We need the plate that joins a ring gripper to a robot's tool flange. Datum is the flange's centre and face, y toward its dowel.

- Flange: 200 mm across, with M12 threads every 30° on a 160 mm circle. At (0, 80) a 12 mm dowel, m6, takes the place of a thread and stands 16 mm proud. A loose centring ring, 99.96 mm across, stands 7 mm proud, and can sink 0.2 mm further into the flange.
- Gripper body: an aluminium box tube, 200 mm wide in x and 250 in y, 10 mm wall, centred at (0, −30). It stands on the plate's far side for good, and its far end is open.

Gripper and ring weigh 40 kg together and hang up to 0.3 m out, so reckon with 180 N m in fast moves. The gripper comes off often, and every kilogram costs payload. 300 a year.

As the box stays on the plate, I weld the two, which asks for the same metal: 6061 aluminium. The blank is cut by laser. Welding pulls it out of flat, so the face toward the flange must be skimmed afterwards, by up to 0.5 mm, and only then are register and holes milled.

The outline is 230 × 290 mm. It leaves a ledge of at least 10 mm all round the box for an outside fillet weld.

The plate is 20 mm thick. The recess for the centring ring takes 7 mm of that, and 13 remain under it, or 12.5 after the deepest skim. A 60 mm hole in the middle saves some weight.

The screw circle lies inside the box, so the screws are reached with a long key through its open end. Eight of the eleven threads are used. At 180 N m, a pair of screws 139 mm apart would see only 1.3 kN. The dowel's hole is reamed right through. At 12 H7 it could be up to 0.018 mm tight on the m6 dowel: too tight for a gripper that comes off often. So it is reamed to 12.03 to 12.05 mm, which leaves 0.01 to 0.04 mm of play. One edge also has an M6 thread.

The part in build123d (millimetres):

```python
"""Adapter."""

import math
from collections import namedtuple
from build123d import *

X, Y, Z = Vector(1, 0, 0), Vector(0, 1, 0), Vector(0, 0, 1)
HERE = Location()


def at(point, way=Z, across=None):
    """A place at that point, with its z along way."""
    return Plane(point, across or (Y if abs(way.X) > 0.9 else X), way).location


def polar(radius, angle):
    return radius * math.cos(math.radians(angle)), radius * math.sin(math.radians(angle))


def ring(diameter, count, start=0):
    return [polar(diameter / 2, start + 360 * k / count) for k in range(count)]


def under(points, z=0):
    return [at((x, y, z), -Z) for x, y in points]


def corners(points):
    """The wheels of an anticlockwise polygon whose corners (x, y, r) are rounded."""
    wheels = []
    for before, (x, y, r), after in zip(points[-1:] + points[:-1], points, points[1:] + points[:1]):
        back, on = (Vector(p[0] - x, p[1] - y).normalized() for p in (before, after))
        centre = Vector(x, y) + (back + on) * (r / abs(on.cross(back).Z))
        wheels.append((centre.X, centre.Y, math.copysign(r, on.cross(back).Z)))
    return wheels


def oblong(x0, x1, y0, y1, r):
    return corners([(x0, y0, r), (x1, y0, r), (x1, y1, r), (x0, y1, r)])


STOCK = 3  # on the faces of a casting that are machined
LEAD = 0.8  # lead-in chamfer of a seat; a shallow relief has none
Seat = namedtuple("Seat", "place d depth cored over", defaults=(0, 0, STOCK + 1))  # a round face or a bore; cored: the opening that is there before
Flat = namedtuple("Flat", "place length width over corner", defaults=(STOCK + 1, 10))  # a plane face
BackFace = namedtuple("BackFace", "place d bore")  # a round face that is cut from behind, through its bore
Bores = namedtuple("Bores", "places d depth head sunk", defaults=(0, 0))  # drilled holes, with a counterbore
Taps = namedtuple("Taps", "places d depth pitch through", defaults=(0, False))
Reams = namedtuple("Reams", "places d depth")  # reamed holes
PITCH = {3: 0.5, 4: 0.7, 5: 0.8, 6: 1, 8: 1.25, 10: 1.5, 12: 1.75, 16: 2, 20: 2.5, 24: 3}
CLEAR = {3: 3.4, 4: 4.5, 5: 5.5, 6: 6.6, 8: 9, 10: 11, 12: 13.5, 16: 17.5, 20: 22, 24: 26}  # ISO 273, medium
TOOL_HOLES = ring(160, 12, 90)  # ISO 9409-1-160-11-M12: the first is the dowel's
ADAPTER, ADAPTER_THICKNESS = oblong(-120, 110, -165, 125, 20), 20
ADAPTER_SCREWS = [TOOL_HOLES[k] for k in (1, 2, 4, 5, 7, 8, 10, 11)]
DOWEL_HOLE = 12.04  # reamed to 12.03 to 12.05, so that it slips over the flange's m6 dowel
ADAPTER_CUTS = [Seat(at((0, 0, 0), -Z), 100, 7, 60, 0.5), Reams(under(TOOL_HOLES[:1]), DOWEL_HOLE, 21), Bores(under(ADAPTER_SCREWS), CLEAR[12], 21),
                Taps([at((-120, 97, ADAPTER_THICKNESS / 2), -X)], 6, 12)]
Blank = namedtuple("Blank", "outline thickness holes windows", defaults=((), ()))
ADAPTER_BLANK = Blank(ADAPTER, ADAPTER_THICKNESS, [(60, [(0, 0)])])


def belt(wheels, inset=0):
    """The outline of a belt laid anticlockwise round wheels (x, y, r); a negative r bends it inward."""
    wheels = [(x, y, r - inset) for x, y, r in wheels]
    after = wheels[1:] + wheels[:1]
    ways = [math.atan2(v - y, u - x) - math.acos((r - s) / math.hypot(u - x, v - y)) for (x, y, r), (u, v, s) in zip(wheels, after)]
    on = lambda wheel, way: Vector(wheel[0] + wheel[2] * math.cos(way), wheel[1] + wheel[2] * math.sin(way))
    edges = []
    for k, wheel in enumerate(wheels):
        turn = (ways[k] - ways[k - 1]) % math.copysign(math.tau, wheel[2])
        edges.append(Edge.make_three_point_arc(*(on(wheel, ways[k - 1] + turn * part) for part in (0, 0.5, 1))))
        edges.append(Edge.make_line(on(wheel, ways[k]), on(after[k], ways[k])))
    return Wire(edges)


def pad(wheels, z0, z1, edge=0, foot=0, draft=0, inset=0, place=HERE):
    """An outline drawn from z0 to z1 with draft; its edges are rounded by edge at z1 and by foot at z0."""
    first = Pos(0, 0, z0) * belt(wheels, inset)
    if draft:
        solid = Solid.make_loft([first, Pos(0, 0, z1) * belt(wheels, inset + abs(z1 - z0) * math.tan(math.radians(draft)))], ruled=True)
    else:
        solid = Solid.extrude(Face(first), (0, 0, z1 - z0))
    for radius, z in ((edge, z1), (foot, z0)):
        if radius:
            solid = solid.fillet(radius, [e for e in solid.edges() if all(abs((e @ t).Z - z) < 0.001 for t in (0, 1))])
    return place * solid


def section(points):
    """A face in the XZ plane through points (r, z); a third number rounds that corner."""
    ends = []
    for before, point, after in zip(points[-1:] + points[:-1], points, points[1:] + points[:1]):
        corner = Vector(point[0], 0, point[1])
        if len(point) == 2:
            ends.append((corner,))
            continue
        back, on = ((Vector(p[0], 0, p[1]) - corner).normalized() for p in (before, after))
        half = math.acos(back.dot(on)) / 2
        leg, rise = point[2] / math.tan(half), point[2] / math.sin(half) - point[2]
        ends.append((corner + back * leg, corner + (back + on).normalized() * rise, corner + on * leg))
    arcs = [Edge.make_three_point_arc(*end) for end in ends if len(end) == 3]
    return Face(Wire(arcs + [Edge.make_line(a[-1], b[0]) for a, b in zip(ends, ends[1:] + ends[:1])]))


def turned(points, place=HERE):
    return place * Solid.revolve(section(points), 360, Axis.Z)


def rod(d, z0, z1, place=HERE, bore=0):
    return turned([(bore / 2, z0), (d / 2, z0), (d / 2, z1), (bore / 2, z1)], place)


def drill_point(d, depth):
    return [(d / 2, -depth), (0, -depth - 0.3 * d * (d <= 25))]  # larger drills have a flat end


def cutters(feature):
    """What a machined feature takes away."""
    f = feature
    if isinstance(f, Seat):
        r = f.d / 2
        mouth = [(r, -LEAD), (r + LEAD, 0), (r + LEAD, f.over)] if f.depth > STOCK else [(r, f.over)]
        return [turned([(0, -f.depth), (r, -f.depth), *mouth, (0, f.over)], f.place)]
    if isinstance(f, Flat):
        return [pad(oblong(-f.length / 2, f.length / 2, -f.width / 2, f.width / 2, f.corner), 0, f.over, place=f.place)]
    if isinstance(f, BackFace):
        return [rod(f.d, 0, STOCK + 1, f.place)]
    if isinstance(f, Taps):
        pitch = f.pitch or PITCH[f.d]
        floor = [(0, -f.depth)] if f.through else [((f.d - pitch) / 2, -f.depth), *drill_point(f.d - pitch, f.depth + 2 * pitch)]
        points = [(f.d / 2, 0.5), (f.d / 2, -f.depth), *floor]
    elif isinstance(f, Reams):
        points = [(f.d / 2, 0.5), *drill_point(f.d, f.depth + 1)]
    else:
        points = [*([(f.head / 2, 0.5), (f.head / 2, -f.sunk), (f.d / 2, -f.sunk)] if f.head else [(f.d / 2, 0.5)]), *drill_point(f.d, f.depth)]
    return [turned([(0, 0.5), *points], place) for place in f.places]


def machine(features):
    """Cuts faces, then seats, then holes into the part that is being built."""
    for turn in range(3):
        if tools := [tool for f in features if turn == (2 if isinstance(f, (Bores, Taps, Reams)) else isinstance(f, Seat) and f.depth > 0) for tool in cutters(f)]:
            add(tools, mode=Mode.SUBTRACT, clean=False)


blank = ADAPTER_BLANK
features = ADAPTER_CUTS

with BuildPart() as piece:
    with BuildSketch():
        add(Face(belt(blank.outline)))
        for window in blank.windows:
            add(Face(belt(window)), mode=Mode.SUBTRACT)
        for d, centres in blank.holes:
            with Locations(*centres):
                Circle(d / 2, mode=Mode.SUBTRACT)
    extrude(amount=blank.thickness)
    machine(features)

result = piece.part
```
